The power connector of a servo motor stands off the housing, so that its leads have room to loop and the connector can be lifted for service. Datum: the pedestal's lower end.

- Below: a flat bare seat on the housing, 43 x 47, with a gasket and 0.8 high metal stops at the screws.
- Above: the same gasket and stops, then a connector with a 38.1 square flange. Its body, 28 across, reaches 6 down from the flange, and the pins behind it reach 11.
- Four M3 screws on a 29.4 square pass through everything into the housing.
- Six leads, up to 2.4 thick, make a lap inside.
- The connector's shell is earthed through this piece.
- Height: 38 at most. Coolant mist outside. 20,000 a year.

Under the connector's pins the leads need free height. With the pedestal 25 tall and a 0.8 gap at each end, 25 + 1.6 - 11 = 15.6 mm remains for their lap.

It is a pressure die casting in A380, 41 square with 4 mm corners. The walls are 2.5 to 2.7 mm thick. The hollow narrows toward the top, so its core draws out through the lower end. At the top the outside is still 40.1 wide, enough to carry the whole connector flange.

Four corner bosses take the screws. Their holes are cored, 4.3 wide below and 3.4 above, and need no drilling.

Both ends are faced flat and masked from paint. The screws clamp bare metal on the stops, and that path earths the connector's shell.

The part in FreeCAD (millimetres):

```python
"""Pedestal. Both ends are faced and left bare: through the gasket stops they earth the pedestal and the receptacle's shell."""

import FreeCAD as App
import Part
from FreeCAD import Vector
from math import radians, tan

STOCK = 0.5
DRAFT = 1.0
CLEAR = {3: 3.4, 4: 4.5, 6: 6.6}  # clearance holes, ISO 273
SHELL_HOLES = 29.4
SHELL_M = 3
PEDESTAL, PEDESTAL_H, PEDESTAL_WALL, PEDESTAL_R, PEDESTAL_BOSS = 41, 25, 2.5, 4, 6.5


def lean(height, angle=DRAFT):
    return height * tan(radians(angle))


SHELL_SCREWS = [(x * SHELL_HOLES / 2, y * SHELL_HOLES / 2) for x, y in ((1, 1), (-1, 1), (-1, -1), (1, -1))]


def rounded_wire(corners, z):
    """A closed outline at height z through square corners, each given as (x, y, radius)."""
    points = [Vector(x, y, z) for x, y, r in corners]
    arcs = []
    for i, (x, y, r) in enumerate(corners):
        p = points[i]
        back = (points[i - 1] - p).normalize()
        ahead = (points[(i + 1) % len(points)] - p).normalize()
        centre = p + (back + ahead) * r
        middle = centre - (back + ahead).normalize() * r
        arcs.append((p + back * r, middle, p + ahead * r))
    edges = []
    for i, (start, middle, end) in enumerate(arcs):
        edges.append(Part.Arc(start, middle, end).toShape())
        edges.append(Part.LineSegment(end, arcs[(i + 1) % len(arcs)][0]).toShape())
    return Part.Wire(edges)


def pedestal_outline(z):
    inset = lean(z + STOCK)
    half, r = PEDESTAL / 2 - inset, PEDESTAL_R - inset
    return rounded_wire([(half, half, r), (-half, half, r), (-half, -half, r), (half, -half, r)], z)


def port_outline(z):
    """The hollow between the four screw bosses of a receptacle, z deep in its core."""
    inset = lean(z, 1.5 * DRAFT)
    width, corner = PEDESTAL - 2 * (PEDESTAL_WALL + inset), PEDESTAL - SHELL_HOLES + PEDESTAL_BOSS + 2 * inset
    wall, boss = width / 2, (PEDESTAL - corner) / 2
    corners = []
    quarter = [(wall, boss, 2 - inset), (boss, boss, PEDESTAL_BOSS / 2 + inset), (boss, wall, 2 - inset)]
    for _ in range(4):
        corners += quarter
        quarter = [(-y, x, r) for x, y, r in quarter]
    return rounded_wire(corners, z)


def pedestal_casting():
    height = PEDESTAL_H + 2 * STOCK
    top = PEDESTAL_H + STOCK
    body = Part.makeLoft([pedestal_outline(-STOCK), pedestal_outline(top)], True, True)
    room = Part.makeLoft([port_outline(-STOCK), port_outline(top)], True, True)
    body = body.cut(room)
    r = CLEAR[SHELL_M] / 2
    for x, y in SHELL_SCREWS:
        body = body.cut(Part.makeCone(r + lean(height), r, height, Vector(x, y, -STOCK)))
    return body


faced = Part.makeBox(2 * PEDESTAL, 2 * PEDESTAL, PEDESTAL_H, Vector(-PEDESTAL, -PEDESTAL, 0))
pedestal = pedestal_casting().common(faced)

result = pedestal
Part.show(result)
```
